A 1.5 kg camera turret hangs from its pan motor, and the motor needs a deck that floats on four rubber dampers. Sixty a year.

The pan axis is the datum. Damper screws, M4, are at x and y = ±45. The motor is 63 mm across, sits underneath and takes four M3 screws on a 38 mm circle, at 45 degrees to x. A slip ring with a 12.4 mm barrel drops through the middle from above; its flange is 24 mm across. A controller box of 26 × 50 mm lies on top, centred at x = 38. The motor's lead comes up at y = 27.

The assembled turret passes up through a 112 mm square opening with 8 mm corners. Worst load is a 3 g landing, 44 N in all, and the motor's 0.35 N m is small beside it.

Everything sits on one flat deck or under it, so this is a flat laser-cut plate in 6061-T6, anodised. It is 106 mm square with 8 mm corners, 3 mm clear of the opening all round, and leaves 8 mm from the damper screws' centres to the edge.

The centre hole is 12.6 mm for the slip ring's barrel. Motor holes are 3.4 mm and damper holes 4.5 mm.

Three slots take out weight on the three sides clear of the controller box: two of 44 × 20 mm and one of 44 × 18 mm. The motor's lead comes up through one of them. The fourth side stays whole under the controller box.

The thickness is 2 mm. At the web that ties a corner to the middle, 13 mm wide between two slots, a landing puts 11 N on the damper 30 mm away: 330 N mm / 8.6 mm³ = 38 MPa, far below yield.

The part in build123d (millimetres):

```python
"""Gimbal plate."""

import math
from build123d import *

FIT = 0.2
CLEAR = {3: 3.4, 4: 4.5, 5: 5.5}  # clearance holes
PAN_MOTOR = (63, 24, 13, 38, 30)
DAMPER_PITCH = 90
GIMBAL_PLATE = (106, 2)
SLIP_RING = (12.4, 20, 7)


def circle_of(pcd, count=4, start=45):
    return [(pcd / 2 * math.cos(a), pcd / 2 * math.sin(a)) for a in (math.radians(start + 360 / count * k) for k in range(count))]


with BuildPart() as deck:
    with BuildSketch():
        RectangleRounded(GIMBAL_PLATE[0], GIMBAL_PLATE[0], 8)
        Circle((SLIP_RING[0] + FIT) / 2, mode=Mode.SUBTRACT)
        with GridLocations(DAMPER_PITCH, DAMPER_PITCH, 2, 2):
            Circle(CLEAR[4] / 2, mode=Mode.SUBTRACT)
        with Locations(*circle_of(PAN_MOTOR[3])):
            Circle(CLEAR[3] / 2, mode=Mode.SUBTRACT)
        with Locations((0, 34), (0, -34)):
            SlotOverall(44, 20, mode=Mode.SUBTRACT)
        with Locations((-36, 0)):
            SlotOverall(44, 18, 90, mode=Mode.SUBTRACT)
    extrude(amount=GIMBAL_PLATE[1])

result = deck.part
```
